- A cuff body that slides on the upper-arm bar of an elbow trainer, locks in place and holds a strap round the arm.
- Datum: elbow axis, x up the arm; z = 0 on the bar's outer face.
- Bar: 21 × 3 mm.
- Lock pin at x = 123: 6.8 mm neck, 10 mm foot beneath the bar. A thumb presses it 2.4 mm toward the arm.
- A second cuff is glued on at the elbow side and moves along. It is 53 mm wide, its corners end at x = 110.5, and its hollow end (radius 30) is deepest at x = 102. Its tongue lies under the bar from x = 101 to 113 and widens from 7 to 13 mm.
- Strap: 43 mm wide with its pads, 3.3 mm thick, pulled through on both sides.
- A thin plastic sheet is screwed on beneath, M3 at x = 132 and 159.5.
- Up to 60 N from the strap. Sweat, wiping.
- 30 a year.

A closed tunnel, two strap loops and an undercut joint in one body suit powder printing: PA12, smoothed and painted.

The tunnel is 21.6 × 3.6 mm, 0.3 mm clear of the bar all round. The body is 54 mm wide and 11 mm deep at the middle, with 3.7 mm of nylon above and below the bar. Its nose follows the other cuff's hollow with a 1.2 mm seam. A dovetail pocket, 0.15 mm larger than the tongue, leaves room for glue and still couples the two cuffs along the bar if the glue lets go.

The pin runs in a 7.2 mm hole with a 10.4 mm bore for its foot. A shallow dish round it guides the thumb.

Each loop is a 6 mm round bar that leaves a slot of 44 × 4.5 mm, so the padded strap pulls right through. With 60 N on one loop, 60 × 50 / 8 = 375 Nmm bends it by 18 MPa, well within PA12.

Holes for M3 inserts take the sheet's screws, and the floor is open between them.

The part in build123d (millimetres):

```python
"""Arm slider. Its x = 0 lies 140.5 up the arm from the elbow axis."""

import math
from collections import namedtuple
from itertools import pairwise
from build123d import *

INSERT_D = 4
BAR_W = 21
BAR_T = 3
Oval = namedtuple("Oval", "left right depth r_left r_right top")
Cuff = namedtuple("Cuff", "at half notch loop legs oval webbing pads stripe short wing liner screws")
FLOOR = 7
CROWN = 4
TUNNEL_PLAY = 0.3
SPINE = 14
CROWN_LINE = [(7, 3.9), (13, 3.2), (17, 1.3), (21, -1.6), (24, -3.1)]
BRIM_TOP, BRIM_BOTTOM, LOOP_D, LOOP_Z, LOOP_ROOT = -3.8, -6.4, 6, -3, 20  # a loop's legs begin so far from the middle
ARM_CUFF = Cuff(87, 26.5, 21, 28.5, 19.5, Oval(-59, 64, 104, 49, 49, -FLOOR), 30, 32, 2, 1, (-19, 17), (-25, 22), (-8, 8))
ARM_SLIDER = Cuff(140.5, 27, 23, 30.5, 25, Oval(-66, 65, 110, 52, 52, -FLOOR), 38, 43, 12, 1, (-24, 27), (-30, 33), (-8.5, 19))
ARM_MOUTH = (15, 30, 23.5)
CUFF_CORNER = 3.5
SEAM = 1.2
ARM_SLIDER_END = 29
ARM_BUTTON = -17.5
VENT_L = 10.5
VENT_W = 1.5
VENT_Y = 13.5
ARM_VENTS = (-24, 20.5)
DISH_R = 20
DISH_DEPTH = 1.5
FLOOR_WINDOW_W, INSERT_BOSS = 16, 4.5  # a slider's floor is open between its inserts
DOVETAIL, DOVETAIL_PLAY = [(14, 3.5), (18, 3.5), (26, 6.5)], 0.15  # x and half the width; by it the upper arm's two cuffs slide as one
FOOT_D = 10
NECK_D = 6.8
GUIDE_PLAY = 0.4
Run = namedtuple("Run", "x y heading length bend")  # bend: 1 / radius, positive to the left, 0 on a line


def along(run, s):
    if not run.bend:
        return run.x + s * math.cos(run.heading), run.y + s * math.sin(run.heading)
    to = run.heading + s * run.bend
    return run.x + (math.sin(to) - math.sin(run.heading)) / run.bend, run.y - (math.cos(to) - math.cos(run.heading)) / run.bend


def belt(*wheels):
    """The way of a belt past wheels (x, y, r). It rounds a wheel anticlockwise if r is positive, and skips one that it doesn't touch."""
    spans = []
    for (x0, y0, r0), (x1, y1, r1) in pairwise(wheels):
        apart = math.hypot(x1 - x0, y1 - y0)
        heading = math.atan2(y1 - y0, x1 - x0) - math.asin((r1 - r0) / apart)
        spans.append(Run(x0 + r0 * math.sin(heading), y0 - r0 * math.cos(heading), heading, math.sqrt(apart**2 - (r1 - r0) ** 2), 0))
    path = spans[:1]
    for k, (a, b) in enumerate(pairwise(spans), 1):
        if r := wheels[k][2]:
            wrap = (b.heading - a.heading) * math.copysign(1, r) % math.tau
            if not 0.03 < wrap < 5.8:
                return belt(*wheels[:k], *wheels[k + 1 :])
            path.append(Run(*along(a, a.length), a.heading, wrap * abs(r), 1 / r))
        path.append(b)
    return path


def edges_of(path):
    return [Edge.make_three_point_arc(*(along(r, r.length * f) for f in (0, 0.5, 1))) if r.bend else Edge.make_line(along(r, 0), along(r, r.length)) for r in path]


def outline(*wheels):
    """The face inside a closed belt."""
    return Face(Wire(edges_of(belt(*wheels, *wheels[:2])[:-1])))


def trim_to(plan, reach=100):
    """The upright prism on a face, to trim a piece to that plan."""
    return Solid.extrude(Pos(0, 0, -reach) * plan, (0, 0, 2 * reach))


DOWN = (Align.CENTER, Align.CENTER, Align.MAX)


def cuff_body(cuff, plan, play, solid_brim=False):
    """A crowned plate with a tunnel for the bar and a strap loop on each side; z = 0 is the bar's outer face."""
    grow = (cuff.half - SPINE) / (ARM_CUFF.half - SPINE)
    top = [(y if y < SPINE else SPINE + (y - SPINE) * grow, z) for y, z in CROWN_LINE] + [(cuff.half + 0.5, BRIM_TOP)]
    relief = [] if solid_brim else [(top[-2][0] - 1, BRIM_BOTTOM + 1), (SPINE + 3, -3)]
    under = [(cuff.half + 0.5, BRIM_BOTTOM), *relief, (SPINE, -FLOOR)]
    with BuildPart() as part:
        with BuildSketch(Plane.YZ.offset(-50)):
            with BuildLine():
                Spline(*((-y, z) for y, z in top[::-1]), (0, CROWN), *top)
                Polyline(top[-1], *under, *((-y, z) for y, z in under[::-1]), (-top[-1][0], top[-1][1]))
            make_face()
        extrude(amount=100)
        add(trim_to(plan), mode=Mode.INTERSECT)
        fillet(faces().sort_by(Axis.Z)[-1].edges(), 1)
        for way in (1, -1):
            with Locations((0, way * (cuff.notch + 10))):
                Box(2 * cuff.legs - 1, 20, 30, mode=Mode.SUBTRACT)
            with BuildLine(Plane.XY.offset(LOOP_Z)) as loop:
                FilletPolyline(*((x * cuff.legs, way * y) for x, y in ((-1, LOOP_ROOT), (-1, cuff.loop), (1, cuff.loop), (1, LOOP_ROOT))), radius=LOOP_D / 2 + 0.5)
            with BuildSketch(Plane(loop.wire() @ 0, z_dir=loop.wire() % 0)):
                Circle(LOOP_D / 2)
            sweep(path=loop.wire())
        with Locations((0, 0, TUNNEL_PLAY)):
            Box(120, BAR_W + 2 * TUNNEL_PLAY, BAR_T + TUNNEL_PLAY + play, align=DOWN, mode=Mode.SUBTRACT)
    return part.part


def dovetail(play=0):
    with BuildSketch() as plan:
        Polygon(*((x, -y) for x, y in DOVETAIL), *DOVETAIL[::-1], align=None)
        fillet(vertices().group_by(Axis.X)[-1], 1)
        if play:
            offset(amount=play)
    return plan.face()


def sliding_cuff(cuff, plan, button, vents):
    with BuildPart() as part:
        add(cuff_body(cuff, plan, TUNNEL_PLAY))
        with Locations(*((x, way * VENT_Y) for x in vents for way in (1, -1))):
            Box(VENT_L, VENT_W, 30, mode=Mode.SUBTRACT)
        with Locations((button, 0, CROWN - DISH_DEPTH + DISH_R)):
            Sphere(DISH_R, rotation=(90, 0, 0), mode=Mode.SUBTRACT)
        with Locations((button, 0)):
            Hole((NECK_D + GUIDE_PLAY) / 2)
            Cylinder((FOOT_D + GUIDE_PLAY) / 2, FLOOR, align=DOWN, mode=Mode.SUBTRACT)
        with Locations(*((x, 0, -FLOOR) for x in cuff.screws)):
            Hole(INSERT_D / 2, FLOOR - 1)
        with BuildSketch(Plane.XY.offset(-FLOOR)):
            with Locations((sum(cuff.screws) / 2, 0)):
                RectangleRounded(cuff.screws[1] - cuff.screws[0] - 2 * INSERT_BOSS, FLOOR_WINDOW_W, 3)
        extrude(amount=FLOOR - 1, mode=Mode.SUBTRACT)
    return part.part


(waist, r, end), c, shift = ARM_MOUTH, CUFF_CORNER, ARM_CUFF.at - ARM_SLIDER.at
side = [(ARM_SLIDER_END - c, ARM_SLIDER.half - c, c), (shift + end + SEAM + c, ARM_SLIDER.half - c, c), (shift + end - c, ARM_CUFF.half - c, -c - SEAM)]
plan = outline(*side, (shift + waist + r, 0, r - SEAM), *((x, -y, r) for x, y, r in side[::-1]))
with BuildPart() as part:
    add(sliding_cuff(ARM_SLIDER, plan, ARM_BUTTON, ARM_VENTS))
    with BuildSketch(Plane.XY.offset(-FLOOR)):
        with Locations((shift, 0)):
            add(dovetail(DOVETAIL_PLAY))
    extrude(amount=FLOOR - 1, mode=Mode.SUBTRACT)

result = part.part
```
